- Dirt bin of a bagless vacuum cleaner; the user must see how full it is.
- Datum: bin axis, z up, x to the rear.
- Lid: ledges at 83, 180 and 277 degrees, 14 degrees wide, inside radius 75.7, top z -6.55; skirt bore radius 77.3; 20 degree turn, clockwise from above to close. Its seal lands at z -4.1, radius 74.2.
- Separator: hangs by a flange of radius 73.2, 2 thick, top at z -4.1, notched 2.8 wide at 0 degrees.
- Hose socket: faces forward at z -42; grips a 50.4 outside diameter from x -87 to -94; 46 bore needed at its end.
- Flap: seal radii 60.1 to 65, meeting z -162; 3 mm pin at x 70, z -160; knuckle 28 wide.
- Flap catch: 12 wide, 3 mm pin at x -72, z -145; 5.6 mm spring at z -122.
- Cleaner's body: the bin leans 43 degrees to the rear in it and stands on the hinge's bosses, in a pocket 34.8 wide whose floor is 6 below the pin's axis; slots take the ends of the hinge pin, which is 45 long, and hold the foot.
- Suction 21 kPa; carrying load 132 N.
- 100,000 a year. Sizes in mm.

To be seen through and survive knocks, the bin is injection-moulded PC. It tapers from radius 75.5 mm at the rim to 64 mm at the foot, about 4 degrees, so it leaves a polished core without scuffing. The wall thins from about 3 mm to 2.2 mm. Suction is no trouble: 0.021 × 75.5 / 2.2 gives 0.7 MPa. Buckling comes first: with the rim held round by the lid and the foot taken as free, the wall gives way at about 0.6 × 0.92 × 2300 × (2.2 / 75.5)^2.5 × 75.5 / 158 = 0.09 MPa, four times the suction.

Three lugs reach radius 77 mm, 0.3 mm inside the lid's skirt. Each has a ramp at one end and a stop at the other. Inside the rim, a step carries the separator's flange, and a small key enters its notch.

The foot is a plain ring, because the flap's seal presses on it. Hinge and catch sit between pairs of ribs, with bosses 12 mm across round the 3 mm pins and a little over 0.3 mm of play a side. Slides form the outside, the inlet and the gaps between the hinge lugs and between the catch's ribs.

CAD program (CadQuery, mm):

```python
"""Bin."""

from math import radians, tan
import cadquery as cq

WALL = 2.5
THIN = 2
DRAFT = 0.7
PIN_D = 3
PIN_TIGHT = 2.97
GATE_SINK = 0.5  # where a gate lies in a close gap, a flat sinks its vestige
GASKET_T, SQUEEZE = 2.4, 0.8  # the flap's sponge seal; here the two only set the rim's height
RIM, FOOT, RIM_R, FOOT_R, BIN_WALL = -WALL - GASKET_T + SQUEEZE, -162, 75.5, 64, 2.2
LUG_R = 2 * PIN_D  # round the pins of hinge and catch
HINGE = (70, -160)
HINGE_W = 14
CATCH_PIN, CATCH_W, CATCH_SPRING, CATCH_SEAT = (-72, -145), 6, -122, -67.4
INLET = cq.Plane((0, 0, -42), (0, 1, 0), (-1, 0, 0))
NECK_R = 25.2
NECK_END = 94
LUGS = (83, 180, 277)
LUG_ARC = 14
LUG_TIP = RIM_R + 1.5


def turn(body, angle):
    return body.rotate((0, 0, 0), (0, 0, 1), angle)


def turned(points, arc=360):
    """A profile (r, z) revolved about z; a sector is centred on x."""
    solid = cq.Workplane("XZ").polyline(points).close().revolve(arc, (0, 0, 0), (0, 1, 0))
    return turn(solid, -arc / 2) if arc < 360 else solid


def peg(d, length, at, direction, draft=DRAFT):
    """A round that is d across at its start and narrows along the direction."""
    r = d / 2 - length * tan(radians(draft))
    return cq.Solid.makeCone(d / 2, r, length, cq.Vector(at), cq.Vector(direction))


def rod(d, half, at):
    """A round along y, reaching half to each side."""
    return cq.Workplane("XZ").moveTo(*at).circle(d / 2).extrude(half, both=True)


def bin_r(z):
    return RIM_R + (FOOT_R - RIM_R) * (z - RIM) / (FOOT - RIM)


def bin_cone(t=0):
    return turned([(0, RIM), (RIM_R - t, RIM), (FOOT_R - t, FOOT), (0, FOOT)])


def fork_gap(half, x0, x1):
    """The room between the two ribs of the catch or the two lugs of the hinge."""
    wide = half + 0.45
    narrow = wide - abs(x1 - x0) * tan(radians(DRAFT))
    return (
        cq.Workplane("XY", origin=(0, 0, -170))
        .polyline([(x0, -wide), (x1, -narrow), (x1, narrow), (x0, wide)])
        .close()
        .extrude(70)
    )


(hx, hz), (cx, cz), ribs, lugs = HINGE, CATCH_PIN, CATCH_W + 2.9, HINGE_W + 2.9

catch = (
    cq.Workplane("XZ")
    .polyline([(1 - bin_r(-104), -104), (cx - 2.5, -112), (cx - 4.5, cz - 4.5), (1 - FOOT_R, -158)])
    .close()
    .extrude(ribs, both=True)
    .edges("|Y")
    .filter(lambda e: e.Center().x < cx)
    .fillet(4)
    .union(rod(2 * LUG_R, ribs + 1.1, CATCH_PIN))
    .cut(fork_gap(CATCH_W, -80, -50))
)

hinge_round = rod(2 * LUG_R, lugs, HINGE).cut(
    cq.Workplane("XY", origin=(0, 0, FOOT - 9)).box(FOOT_R + 1.6, 40, 9, centered=(False, True, False))
)
hinge = (
    cq.Workplane("XZ")
    .polyline([(FOOT_R - 3, FOOT), (hx, hz - 2), (hx + 3, hz + 4), (FOOT_R - 3, hz + 18)])
    .close()
    .extrude(lugs, both=True)
    .union(hinge_round)
    .cut(fork_gap(HINGE_W, 80, 50))
)

body = bin_cone().union(catch).union(hinge)

# pads that stop the open flap
body = body.union(
    cq.Workplane("YZ", origin=(FOOT_R - 3, 0, hz + 4.5))
    .rarray(HINGE_W + 8, 1, 2, 1)
    .rect(HINGE_W - 6, 5)
    .extrude(3.6)
)

body = body.union(cq.Workplane(INLET).workplane(offset=50).circle(NECK_R).extrude(NECK_END - 50))

body = body.union(
    cq.Workplane("YZ", origin=(CATCH_SEAT, 0, CATCH_SPRING)).rect(2 * (CATCH_W + 1), 7).extrude(2)
).union(peg(3.8, 1.2, (CATCH_SEAT, 0, CATCH_SPRING), (-1, 0, 0), 3))

# bayonet lugs, each with a ramp at one end and a stop at the other
ramp = turn(
    cq.Workplane("YZ", origin=(RIM_R - 3, 0, 0))
    .polyline([(-7, RIM - 2.6), (1.5, RIM - 2.6), (1.5, RIM - 1.2)])
    .close()
    .extrude(6),
    LUG_ARC / 2,
)
lug = turned(
    [(RIM_R - 1, RIM), (LUG_TIP, RIM), (LUG_TIP, RIM - 2.3), (RIM_R - 1, RIM - 2.5)], LUG_ARC + 1
).cut(ramp)
stop = turned(
    [(RIM_R - 1, RIM - 4.4), (LUG_TIP, RIM - 4.4), (LUG_TIP, RIM), (RIM_R - 1, RIM)], 2
)
for a in LUGS:
    body = body.union(turn(lug, a)).union(turn(stop, a - LUG_ARC / 2 - 1.2))

# gate flat on the first lug's ramp
body = body.cut(
    cq.Workplane("XY", origin=(0, LUG_TIP - GATE_SINK, RIM - 3))
    .box(20, GATE_SINK + 1, 3, centered=(True, False, False))
)

body = body.cut(
    turned(
        [
            (0, RIM),
            (RIM_R - 1.6, RIM),
            (RIM_R - 1.7, RIM - THIN),
            (RIM_R - 3.1, RIM - THIN),
            (FOOT_R - BIN_WALL, FOOT),
            (0, FOOT),
        ]
    )
)

# key for the notch in the separator's flange
body = body.union(
    cq.Workplane("XY", origin=(RIM_R - 2.3, 0, -32))
    .rect(4.6, 2.8)
    .extrude(RIM + 32, taper=0.5)
    .intersect(bin_cone(1))
)

inlet_bore = peg(2 * (NECK_R - THIN), NECK_END - 50, INLET.toWorldCoords((0, 0, NECK_END)), (1, 0, 0))
body = body.cut(inlet_bore)

for at in (HINGE, CATCH_PIN):
    body = body.cut(rod(PIN_TIGHT, 20, at))

result = body
```
